A plate reader of up to 25 kg stands on our stacker's deck on four round feet, 14 mm in diameter. Design the piece that locates one foot.

- The foot's underside must be 10 mm above the deck; the height of the reader's plate carrier depends on it.
- Carriers sit up to 1 mm off sideways from reader to reader. The lab must be able to correct that at the feet and then fix the setting.
- The deck is 1.5 mm sheet with a captive M4 thread for each foot, 1.5 mm behind the foot's nominal centre. It can only be reached from above.
- Load: 61 N a foot, or 123 N if the reader rocks on two.
- Wiped with 70% ethanol. We need 800 a year.

The thread lies 1.5 mm off the foot's centre, so the piece can be its own adjuster: a round cup with its screw hole 1.5 mm off axis. Turned by 42 degrees it carries the foot 1 mm sideways and 0.4 mm fore and aft. The 15 mm bore leaves the 14 mm foot 0.5 mm all round, which absorbs the second movement.

It is turned from aluminium bar and anodised black; only the off-centre hole needs a mill. The bore is 15 mm deep with a chamfered mouth, and its floor is 10 mm up. An M4 cap head, 4 mm high, sits in a counterbore 4.5 mm deep, so the foot never touches it. That leaves 5.5 mm of metal under the head. The base is 22 mm across, with a 17.5 mm waist above it. The lab lifts the reader to tighten the screw.

The model, in OpenSCAD:

```openscad
// Socket.

$fn = 96;

SOCKET_D = 20;
SOCKET_H = 25;
SOCKET_BORE = 15;
SOCKET_WAIST = [17.5, 2, 7];       // waist: across, from, to
SOCKET_FLOOR = 10;
SOCKET_SEAT = 5.5;
SOCKET_THROW = 1.5;

eps = 0.01;

// A hole down from the origin, open at the top.
module drill(d, depth) {
    translate([0, 0, -depth])
        cylinder(d = d, h = depth + eps);
}

// A profile of [radius, z], revolved about z.
module turned(profile) {
    rotate_extrude()
        polygon(profile);
}

module socket() {
    r = SOCKET_D / 2;
    bore = SOCKET_BORE / 2;
    waist = SOCKET_WAIST[0];
    low = SOCKET_WAIST[1];
    high = SOCKET_WAIST[2];

    difference() {
        turned([
            [0, 0], [r + 1, 0], [r + 1, low], [waist / 2, low], [waist / 2, high], [r, high],
            [r, SOCKET_H - 0.5], [r - 0.5, SOCKET_H],
            [bore + 0.8, SOCKET_H], [bore, SOCKET_H - 0.8], [bore, SOCKET_FLOOR], [0, SOCKET_FLOOR]
        ]);

        // screw hole
        translate([0, SOCKET_THROW, SOCKET_FLOOR]) {
            drill(4.5, SOCKET_FLOOR + eps);
            drill(8, SOCKET_FLOOR - SOCKET_SEAT);
        }
    }
}

socket();
```
